The drive that raises a robot's heavier arm hangs on the front edge of an upright carriage web. Design the plate between them. Take x from the web's middle and z from the pulley's axis.

The web is 12 mm thick and offers a free edge from z -52 to 53, with M6 threads at z -34, 4 and 36 and 6 mm dowels at z -20 and 22. The upper two screws also clamp a 3 mm bracket, which lies on the plate's front. The reducer's axis is at x -91: flange 80 mm, pilot 70 mm, four M6 on a 90 mm circle. Idler pins stand at x -37.8, z ±33, with spigots 15 mm in diameter and 11.5 mm long. The belt runs upright at x -12, its middle 18.5 mm behind the web's front edge, and pulls up to 1020 N; motor and reducer weigh 5.2 kg. Yearly need: 150.

The belt runs only 12 mm from the web's middle, so the full pull twists the joint by just 1020 x 0.012 = 12 N m. The drive's weight adds 5.2 x 9.81 x 0.091 = 5 N m. The belt also runs 18.5 mm behind the joint's face, so its pull tips the plate by 1020 x 0.0185 = 19 N m; over the 70 mm between the outer screws that is 270 N, little beside the several kN with which an M6 clamps. One row of three M6 with two dowels is enough, and the plate can stay a plain rectangle.

I mill it from 6061, 141 x 96 mm. The 96 mm fits the web's free edge with a few millimetres to spare at each end. It also leaves 7.5 mm of metal outside the idler bores. Beyond the reducer's axis the plate goes on for 42 mm, just past the 80 mm flange.

The thickness of 12 mm is 0.5 mm more than the idler spigots, so their screws pull the collars tight. The reducer's seat and both idler seats are bored in one set-up, which fixes the belt's wrap.

The model, in OpenSCAD:

```openscad
// Main lift plate. x is 0 in the web's middle, but z = 0 lies 8 above the pulley's axis; the web's front edge is at y = -164.5, and the motor's side looks to -y.

$fn = 96;
eps = 0.01;

WEB_END = -164.5;
LIFT_PULLEY_Z = -8;
MAIN_BELT_X = -12;
BELT_BODY = 2;
DRIVE_PLATE_T = 12;
IDLER_D = 50;
IDLER_BITE = 0.2;
BEARING_BORE = 15;
CLEARANCE = 6.6;  // M6
LEAD_IN = 0.5;
DOWEL_D = 6;
DOWEL_PLAY = 0.05;

// The standard face of a servo motor and its reducer.
FRAME_PILOT = 70;
FRAME_CIRCLE = 90;

// The belt lies offset from the pulley, the idlers span to each side.
DRIVE_OFFSET = 79;
DRIVE_SPAN = 33;

MAIN_DRIVE_X = MAIN_BELT_X - DRIVE_OFFSET;
IDLER_X = MAIN_DRIVE_X + DRIVE_OFFSET - (IDLER_D + BELT_BODY) / 2 + IDLER_BITE;

PLATE_X0 = MAIN_DRIVE_X - 42;
PLATE_X1 = 8;
PLATE_H = 96;
CORNER_R = 6;

MAIN_PLATE_SCREWS = [[0, -42]];
MAIN_BRACKET_SCREWS = [[0, -4], [0, 28]];
LIFT_PLATE_DOWELS = [[0, -28], [0, 14]];

function pair(middle, pitch) = [middle - pitch / 2, middle + pitch / 2];

// The plate's outline, in x and z.
module outline() {
    translate([PLATE_X0, LIFT_PULLEY_Z - PLATE_H / 2])
        offset(r = CORNER_R) offset(delta = -CORNER_R)
            square([PLATE_X1 - PLATE_X0, PLATE_H]);
}

module clearance_holes(places) {
    for (p = places)
        translate([p[0], p[1], -eps])
            cylinder(d = CLEARANCE, h = DRIVE_PLATE_T + 2 * eps);
}

// A reamed or bored hole with a lead-in, down from z = 0 through the plate.
module seat(d) {
    rotate_extrude()
        polygon([
            [0, -DRIVE_PLATE_T - eps],
            [d / 2, -DRIVE_PLATE_T - eps],
            [d / 2, -LEAD_IN],
            [d / 2 + LEAD_IN + eps, eps],
            [0, eps]
        ]);
}

// Seats that open on the web's side.
module web_seats(places, d) {
    for (p = places)
        translate([p[0], p[1], 0])
            mirror([0, 0, 1])
                seat(d);
}

// In the plate that carries a drive: the reducer's pilot and screws, and the idler pins.
module drive_holes() {
    translate([MAIN_DRIVE_X, LIFT_PULLEY_Z, DRIVE_PLATE_T])
        seat(FRAME_PILOT);
    clearance_holes([
        for (x = pair(MAIN_DRIVE_X, FRAME_CIRCLE / sqrt(2)),
             z = pair(LIFT_PULLEY_Z, FRAME_CIRCLE / sqrt(2))) [x, z]
    ]);
    web_seats([for (z = pair(LIFT_PULLEY_Z, 2 * DRIVE_SPAN)) [IDLER_X, z]], BEARING_BORE);
}

// Drawn flat on the web's side, with the motor's side up.
translate([0, WEB_END, 0])
    rotate([90, 0, 0])
        difference() {
            linear_extrude(DRIVE_PLATE_T) outline();
            drive_holes();
            clearance_holes(MAIN_PLATE_SCREWS);
            clearance_holes(MAIN_BRACKET_SCREWS);
            web_seats(LIFT_PLATE_DOWELS, DOWEL_D + DOWEL_PLAY);
        }
```
